Two lenses in a telescope's eyepiece must be kept the right distance apart. Both are plano-convex with a curved face of 15.51 mm radius, and the curved faces look at each other. The eye lens is 12 mm in diameter and the field lens 20 mm.

Take the crown of the eye lens's curved face as datum. The field lens's crown must be 13.8 mm from it, toward the objective. The housing between them has an 18 mm bore, which ends at a shoulder 1.4 mm behind the datum, toward the eye. Your piece must rest on the glass, not on that shoulder.

Leave 10.8 mm clear at the eye lens. A threaded ring presses the stack together lightly. Stray reflections here would be seen directly. Indoor use, 300 a year.

A plain spacer tube can rest on the curved faces themselves, so its length and its two rim diameters set the spacing. The rim at the field lens is 16 mm in diameter and touches the glass 2.2 mm behind its crown. The 10.8 mm rim at the eye lens touches 1.0 mm behind. The length is therefore 13.8 + 2.2 + 1.0 = 17 mm. The eye end stops 0.4 mm short of the housing's shoulder, so the glass takes the contact.

I turn it from C360 brass. The outside is 17.9 mm, an easy fit in the 18 mm bore that keeps the tube in line. The 16 mm bore runs 16 mm deep and leaves a 1 mm wall at the eye end, with the 10.8 mm hole through it. That wall also screens light from outside the clear opening.

The tube is blackened all over against reflections, and its outer edges are chamfered 0.3 mm so that it slides in easily.

The part in CadQuery (millimetres):

```python
"""Eyepiece tube.

It stands on its field lens end at z = 0, with +z toward the eye. The datum, the eye lens's crown, lies at z = 16.03.
"""

import cadquery as cq

STOP_T = 1
CUP_BORE = 18
EYE_CLEAR = 10.8
SEAT_PLAY = 0.1
EYEPIECE_BORE = 16
EYEPIECE_L = 17

tube = (
    cq.Workplane("XY")
    .circle((CUP_BORE - SEAT_PLAY) / 2)
    .extrude(EYEPIECE_L)
    .edges("%CIRCLE")
    .chamfer(0.3)
    .faces("<Z")
    .workplane(origin=(0, 0, 0))
    .cboreHole(EYE_CLEAR, EYEPIECE_BORE, EYEPIECE_L - STOP_T)
)

result = tube
```
